- Purpose: turned by a knob, it drives a nut down against the main spring of an air regulator.
- Heights are from the underside of the housing's roof. The roof is 3.5 mm thick with an 8.3 mm hole; the screw is fitted from below.
- A nylon washer, 16 × 8.4 × 1.6 mm, lies against the roof and takes the thrust: 840 N upwards with the nut at its lowest.
- The nut is 10.5 mm long, M8 × 1.25 left-handed, with its first 2 mm opened to 8.4 mm. It cannot turn. It needs 11.9 mm of travel and a positive stop at both ends.
- The knob has a 5.75 mm square socket that spans 3.5 to 15.6 mm above the datum, and sits 4 mm higher when pulled out. It must drive in both positions, with up to 1.5 N·m.
- 100,000 pieces a year; −5 to 60 °C, greased at assembly.

A collar on a slender shank suits cold heading in C10C, with the thread rolled and zinc plating over it.

The collar matches the washer at 16 mm and is 2.5 mm thick. Inside its rounded edge it bears on about 126 mm², so 840 N gives 6.7 MPa on the nylon. Its lower face is also the nut's upper stop.

Above it an 8 mm journal runs in the roof, then a 5.6 mm square. The square's diagonal is 7.9 mm, so it passes the 8.3 mm hole from below. At 1.5 N·m it sees about 41 MPa in shear. It is 11.9 mm long, which keeps 7.7 mm in the socket with the knob pulled out.

The threaded part is 22.4 mm long: the nut's 10.5 mm plus its travel. The lower stop has to come after the nut, so the end is a plain 6.4 mm tail that passes the thread and is then riveted over to a head 10 mm wide and 1.5 mm thick.

The model, in OpenSCAD:

```openscad
// Adjusting screw. Left-handed, so that a clockwise turn drives the nut down; its tail is riveted over to stop the nut
// Drawn upright, with z = 0 at the collar's lower face, 4.1 mm below the underside of the housing's roof

$fn = 96;
eps = 0.01;

SCREW_THREAD = [8, 1.25];
SCREW_COLLAR = [16, 2.5];
COLLAR_ROUND = 0.4;
JOURNAL_L = 4.9;
SQUARE = 5.6;
SQUARE_L = 11.9;
TURNS = [-1, 8.5];
NUT_T = 3.5;
NUT_HUB = [13.5, 7];
STOP_HEAD = [10, 1.5];
SCREW_TAIL_D = 6.4;
NUT_RANGE = [for (turns = TURNS) turns * SCREW_THREAD[1]];
NUT_TRAVEL = NUT_RANGE[1] - NUT_RANGE[0];
SCREW_L = NUT_T + NUT_HUB[1] + NUT_TRAVEL;
SCREW_TAIL_L = STOP_HEAD[1] * pow(STOP_HEAD[0] / SCREW_TAIL_D, 2);

riveted = true;

r = SCREW_THREAD[0] / 2;
collar_d = SCREW_COLLAR[0];
collar_t = SCREW_COLLAR[1];
tail_d = riveted ? STOP_HEAD[0] : SCREW_TAIL_D;
tail_l = riveted ? STOP_HEAD[1] : SCREW_TAIL_L;

module profile() {
    // tail, thread and journal
    polygon([
        [0, -SCREW_L - tail_l],
        [tail_d / 2, -SCREW_L - tail_l],
        [tail_d / 2, -SCREW_L],
        [r, -SCREW_L],
        [r, collar_t + JOURNAL_L],
        [0, collar_t + JOURNAL_L]
    ]);
    // collar, its rim rounded
    offset(r = COLLAR_ROUND) offset(delta = -COLLAR_ROUND)
        square([collar_d / 2, collar_t]);
}

module screw() {
    rotate_extrude() profile();
    translate([-SQUARE / 2, -SQUARE / 2, collar_t + JOURNAL_L - eps])
        cube([SQUARE, SQUARE, SQUARE_L + eps]);
}

screw();
```
